- Joins two lengths of a catapult's square rail, which users part and rejoin for carrying.
- Datum: the joint face, at the centre of the rail's section. The bore is 70 mm square with small corner radii.
- Room in the bore: 121 mm ahead of the joint, 80.5 mm behind it.
- M4 screws enter through the rail's floor, 21 mm either side of centre, 90 mm ahead and 55 mm behind. They should draw both floors into line.
- A yoke 45 mm wide, a 22 mm ball, ropes and rubber tubes run through at up to 12 m/s and must not snag. The yoke's underside passes 17 mm above the rail's outer underside.
- At the rear joint a stop bar, 20 × 16 mm with 2 mm edge radii, lies across the rail, 95 mm ahead and 12.5 mm above centre. It is pushed rearward with 2,300 N. One pattern serves both joints.
- 400 a year, used outdoors.

Everything has to pass through the joint, so the spigot is a hollow box. It is sawn from 6061-T6 tube and skimmed to 69.3 mm square, which slides in the 70 mm bore. Its outer corners are cut back 2 mm for the bore's radii.

It reaches 120 mm ahead, enough to hold the stop bar, and 80 mm behind. The 62 mm opening leaves walls of 3.65 mm. Each side takes half the bar's push on about 12 mm of flat edge: 1,150/(12 × 3.65) = 26 MPa.

Steel clinch nuts sit flush in the floor, so nothing catches on them and the threads survive repeated joining. The 10 mm holes above them let the press's ram in through the roof. Both mouths are bevelled inside, 2 mm deep at 30°, to lead the yoke and cords in. Round holes of 44 mm in the sides and a slot in the roof save mass.

CAD program (FreeCAD, mm):

```python
"""Spigot.

The origin is in the joint face, at the spigot's own centre: 0.35 mm below the rail's, since the spigot lies on the rail's floor.
y runs rearward and z up. BAR_Z and SPIGOT_Z are heights from the rail's top face.
"""

import math
import FreeCAD as App
import Part
from FreeCAD import Vector

RAIL = 75
WALL = 2.5
TOP_SLOT_W = 38
BAND_SLOT_L = 56
SPIGOT, SPIGOT_BORE, SPIGOT_LONG, SPIGOT_SHORT = 69.3, 62, 120, 80  # slides in the rail's raw bore
SPIGOT_WALL, SPIGOT_Z = (SPIGOT - SPIGOT_BORE) / 2, WALL - RAIL + SPIGOT / 2
SPIGOT_SCREWS, SPIGOT_SCREW_X = (-90, 55), 21  # the catapult's carriage has rollers that run along the rail's underside, outside these screws
SPIGOT_LEAD, SPIGOT_CORNER, SPIGOT_HOLE_D, SPIGOT_HOLE_YS = 1.0, 2, 44, (-42, 42)
SPIGOT_BEVEL, SPIGOT_BEVEL_ANGLE, SPIGOT_BEVEL_R = 2, 30, 2.6  # leads the yoke and the cords into its bore
CLINCH_H = 2
CLINCH_SHANK = 5.4
CLINCH_SEAT = 10
CLINCH_Z = -SPIGOT_BORE / 2 - CLINCH_H
BAR_AT = -95
BAR_Z = -25
BAR_W = 20
BAR_H = 16
BAR_R = 2
SIDES = (1, -1)


def block(x0, x1, y0, y1, z0, z1):
    return Part.makeBox(x1 - x0, y1 - y0, z1 - z0, Vector(x0, y0, z0))


def hole(d, at, way, depth):
    return Part.makeCylinder(d / 2, depth, Vector(*at), Vector(*way))


def rounded_rectangle(at, u, v, width, height, r):
    """A wire centred on at, with its width along u and its height along v."""

    def p(a, b):
        return at + u * a + v * b

    x, y = width / 2, height / 2
    k = r * (1 - math.sqrt(0.5))
    return Part.Wire([c.toShape() for c in (
        Part.LineSegment(p(r - x, -y), p(x - r, -y)),
        Part.Arc(p(x - r, -y), p(x - k, k - y), p(x, r - y)),
        Part.LineSegment(p(x, r - y), p(x, y - r)),
        Part.Arc(p(x, y - r), p(x - k, y - k), p(x - r, y)),
        Part.LineSegment(p(x - r, y), p(r - x, y)),
        Part.Arc(p(r - x, y), p(k - x, y - k), p(-x, y - r)),
        Part.LineSegment(p(-x, y - r), p(-x, r - y)),
        Part.Arc(p(-x, r - y), p(k - x, k - y), p(r - x, -y)),
    )])


X, Y, Z = Vector(1, 0, 0), Vector(0, 1, 0), Vector(0, 0, 1)
SPIGOT_BEVEL_L = SPIGOT_BEVEL / math.tan(math.radians(SPIGOT_BEVEL_ANGLE))

half, inside = SPIGOT / 2, SPIGOT_BORE / 2
spigot = block(-half, half, -SPIGOT_LONG, SPIGOT_SHORT, -half, half)
spigot = spigot.makeChamfer(SPIGOT_LEAD, [e for e in spigot.Edges if e.BoundBox.YLength < 1])

# room for the radii in the rail's bore
reach = SPIGOT - SPIGOT_CORNER
corners = Part.makePolygon([Vector(x, -SPIGOT_LONG, z) for x, z in ((reach, 0), (0, reach), (-reach, 0), (0, -reach), (reach, 0))])
spigot = spigot.common(Part.Face(corners).extrude(Vector(0, 2 * SPIGOT_LONG, 0)))
spigot = spigot.cut(block(-inside, inside, -SPIGOT_LONG, SPIGOT_SHORT, -inside, inside))

depth = SPIGOT_BEVEL_L + 0.5
shrink = depth * math.tan(math.radians(SPIGOT_BEVEL_ANGLE))
size = SPIGOT_BORE + 2 * SPIGOT_BEVEL
for y, inward in ((-SPIGOT_LONG, 1), (SPIGOT_SHORT, -1)):
    mouth = rounded_rectangle(Vector(0, y, 0), X, Z, size, size, SPIGOT_BEVEL_R)
    throat = rounded_rectangle(Vector(0, y + inward * depth, 0), X, Z, size - 2 * shrink, size - 2 * shrink, SPIGOT_BEVEL_R - shrink)
    spigot = spigot.cut(Part.makeLoft([mouth, throat], True, True))

for y in SPIGOT_SCREWS:
    for side in SIDES:
        spigot = spigot.cut(hole(CLINCH_SHANK, (side * SPIGOT_SCREW_X, y, -half), (0, 0, 1), SPIGOT_WALL))
        spigot = spigot.cut(hole(CLINCH_SEAT, (side * SPIGOT_SCREW_X, y, CLINCH_Z), (0, 0, 1), SPIGOT))  # on through the roof, for the press's ram

for y in SPIGOT_HOLE_YS:
    spigot = spigot.cut(hole(SPIGOT_HOLE_D, (-half, y, 0), (1, 0, 0), SPIGOT))
bar = rounded_rectangle(Vector(-half, BAR_AT, BAR_Z - SPIGOT_Z), Y, Z, BAR_W + 0.3, BAR_H + 0.3, BAR_R + 0.15)
spigot = spigot.cut(Part.Face(bar).extrude(Vector(SPIGOT, 0, 0)))

r = TOP_SLOT_W / 2
y0 = SPIGOT_HOLE_YS[0] - BAND_SLOT_L / 2
y1 = SPIGOT_HOLE_YS[0] + BAND_SLOT_L / 2
roof = Part.Wire([c.toShape() for c in (
    Part.LineSegment(Vector(r, y0 + r, half), Vector(r, y1 - r, half)),
    Part.Arc(Vector(r, y1 - r, half), Vector(0, y1, half), Vector(-r, y1 - r, half)),
    Part.LineSegment(Vector(-r, y1 - r, half), Vector(-r, y0 + r, half)),
    Part.Arc(Vector(-r, y0 + r, half), Vector(0, y0, half), Vector(r, y0 + r, half)),
)])
spigot = spigot.cut(Part.Face(roof).extrude(Vector(0, 0, -SPIGOT_WALL)))

result = spigot
Part.show(result)
```
